Where a drone's removable wing panel meets the body, an end rib has to close the panel and locate its joints. Positions are y forward of a line 3 mm behind the panel's trailing edge and z above the chord plane. A 22 mm joiner sleeve passes at 240 / 4 and an 8 mm one at 115 / 1.3; a 22 x 9 mm plug sits at 180 / 2 and a 9 mm coaxial plug at 150 / 2. The 3 mm spar's end tab, swept 28°, meets the rib at y = 384, below z = 0. Two M4 screw ends with nuts stand 7 mm out of the body at y = 306 and 346, z = 16.5. The skins are 0.8 mm ABS, chord 450 mm, supplied as surfaces. A 4 g gust puts about 280 N on the large sleeve. 200 a year.

Every joint here crosses one plane, so the rib is a flat plate: 3 mm plywood, laser-cut, which bonds to the skins and sleeves. The gust's 280 N on a 22 mm sleeve is 280 / (22 × 3) = 4.2 MPa of bearing, which plywood carries easily.

The outline follows both skins a glue line inside them. It is about 420 mm long and just under 50 mm deep. The sleeve and plug holes are 0.2 mm over size, for glue.

The spar crosses at 28°, so its 3 mm needs 3 / cos 28° + 3 × tan 28° = 5.0 mm in a rib of this thickness. The slot is 5.14 mm wide and open below, so the rib drops over the tab.

The body's nuts would hold the panel off its seat. One rounded opening of 80 x 31 mm clears both, and still leaves about 6 mm of rib above it.

CAD program (CadQuery, mm):

```python
"""Root rib."""

import math
import cadquery as cq

SEAM_X, KINK_X, SEAM_GAP = 203, 505, 0.3
WING_WALL = 0.8
BOND = 0.12
DRAFT = math.tan(math.radians(4))
RUN = 60
TOP, UNDER = 1, -1
WING_ROWS = {
    SEAM_X: (453, 3, (73, 61, 33, 6.5, 1.6), (59, 39, 29, 5, 1.6)),
    KINK_X: (283, -46, (52, 44, 24, 6.5, 1.6), (40, 26, 20, 5, 1.6)),
}
PLY = 3
SLOT_PLAY = 0.15
MAIN_JOINER = dict(y=240, z=4, sleeve=22)
REAR_JOINER = dict(y=115, z=1.3, sleeve=8)  # leaves 5 of rib above and below its sleeve
SPAR_ROOT = (208, 384)
SPAR_SWEEP = 28
WING_PLUG, WING_PLUG_SIZE, COAX_WAY, COAX_PLUG = (180, 2), (22, 9), (150, 2), 9
SIDE_EYE = (326, 34.5)


def sin(degrees):
    return math.sin(math.radians(degrees))


def cos(degrees):
    return math.cos(math.radians(degrees))


def tan(degrees):
    return math.tan(math.radians(degrees))


def flat_row(row, side):
    return (row[0], row[1], *row[2 if side == TOP else 3])


def row_point(row, s, run=RUN):
    """(y, height) on a row: s runs from 0 at the leading edge to 1 where the straight run begins, and to 2 at the tail."""
    lead, trail, a0, a1, a2, shoulder, tail = row
    if s > 1:
        return trail + run * (2 - s), tail + (shoulder - tail) * (2 - s)
    chord, u = lead - trail - run, s * s
    a3 = shoulder + (shoulder / 2 + chord * (shoulder - tail) / run) / 4
    z = s * sum(math.comb(4, i) * a * u**i * (1 - u) ** (4 - i) for i, a in enumerate((a0, a1, a2, a3, shoulder)))
    return lead - chord * u - DRAFT * z * (1 - u) ** 4, z


def skin_point(x, s, side):
    """(y, height) of the outer skin. The panels are ruled between their rows."""
    inner, outer = (row_point(flat_row(WING_ROWS[k], side), s) for k in (SEAM_X, KINK_X))
    return tuple(p + (q - p) * (x - SEAM_X) / (KINK_X - SEAM_X) for p, q in zip(inner, outer))


def inset_point(x, s, side, inset):
    """The same point, moved within its section to lie inset under the skin."""
    here = cq.Vector(x, *skin_point(x, s, side))
    along = cq.Vector(x, *skin_point(x, s + 1e-4, side)) - here
    across = cq.Vector(x + 0.01, *skin_point(x + 0.01, s, side)) - here
    normal = along.normalized().cross(across.normalized()).normalized()
    reach = inset / (normal.y**2 + normal.z**2)
    return here.y - normal.y * reach, here.z - normal.z * reach


def skin_curve(x, side, inset):
    return sorted(inset_point(x, s, side, inset) for s in [k / 120 for k in range(121)] + [2])


def curve_height(curve, y):
    """The height of a skin curve at y."""
    k = min(max(sum(p[0] < y for p in curve), 1), len(curve) - 1)
    (y0, z0), (y1, z1) = curve[k - 1], curve[k]
    return max(z0 + (z1 - z0) * (y - y0) / (y1 - y0), 0)


def rib_edge(x, stations, side):
    """How far the square-cut edge of a rib from x to x + PLY may reach toward the skin, as (y, z)."""
    curves = [skin_curve(k, side, WING_WALL + BOND) for k in (x, x + PLY)]
    return [(y, side * min(curve_height(curve, y) for curve in curves)) for y in stations]


def steps(start, end, count, crowd=1.0):
    """Stations from start to end; with crowd over 1 they lie closer toward the end."""
    return [end - (end - start) * (1 - k / count) ** crowd for k in range(count + 1)]


SKEW_SLOT = PLY / cos(SPAR_SWEEP) + PLY * tan(SPAR_SWEEP) + SLOT_PLAY  # where spar and rib cross


def spar_crossing(x):
    """The y where the rib at x crosses the spar."""
    along = (x + PLY / 2 - SPAR_ROOT[0] + PLY / 2 * sin(SPAR_SWEEP)) / cos(SPAR_SWEEP)
    return SPAR_ROOT[1] - along * sin(SPAR_SWEEP) - PLY / 2 * cos(SPAR_SWEEP)


x = SEAM_X + SEAM_GAP
lead = min(skin_point(k, 0, TOP)[0] for k in (x, x + PLY))
aft = skin_point(x, 2, TOP)[0] + 24
stations = steps(aft, lead - 4, 36, 1.8)
top, under = (rib_edge(x, stations, side) for side in (TOP, UNDER))

rib = (
    cq.Workplane("XY")
    .spline(top)
    .lineTo(*under[-1])
    .spline(under[::-1])
    .close()
    .extrude(PLY)
)

# The holes that both ribs at a seam share
ways = cq.Workplane("XY")
for joiner in (MAIN_JOINER, REAR_JOINER):
    ways = ways.moveTo(joiner["y"], joiner["z"]).circle(joiner["sleeve"] / 2 + 0.1)
ways = (
    ways.moveTo(*WING_PLUG)
    .rect(WING_PLUG_SIZE[0] + 0.2, WING_PLUG_SIZE[1] + 0.2)
    .moveTo(*COAX_WAY)
    .circle(COAX_PLUG / 2 + 0.1)
    .extrude(PLY)
)

spar_slot = cq.Workplane("XY").center(spar_crossing(x), -20).rect(SKEW_SLOT, 40).extrude(PLY)
side_eye = cq.Workplane("XY").center(SIDE_EYE[0], 6).slot2D(80, 31).extrude(PLY)  # clears the body's two screw ends and their nuts

result = rib.cut(spar_slot).cut(ways).cut(side_eye)
```
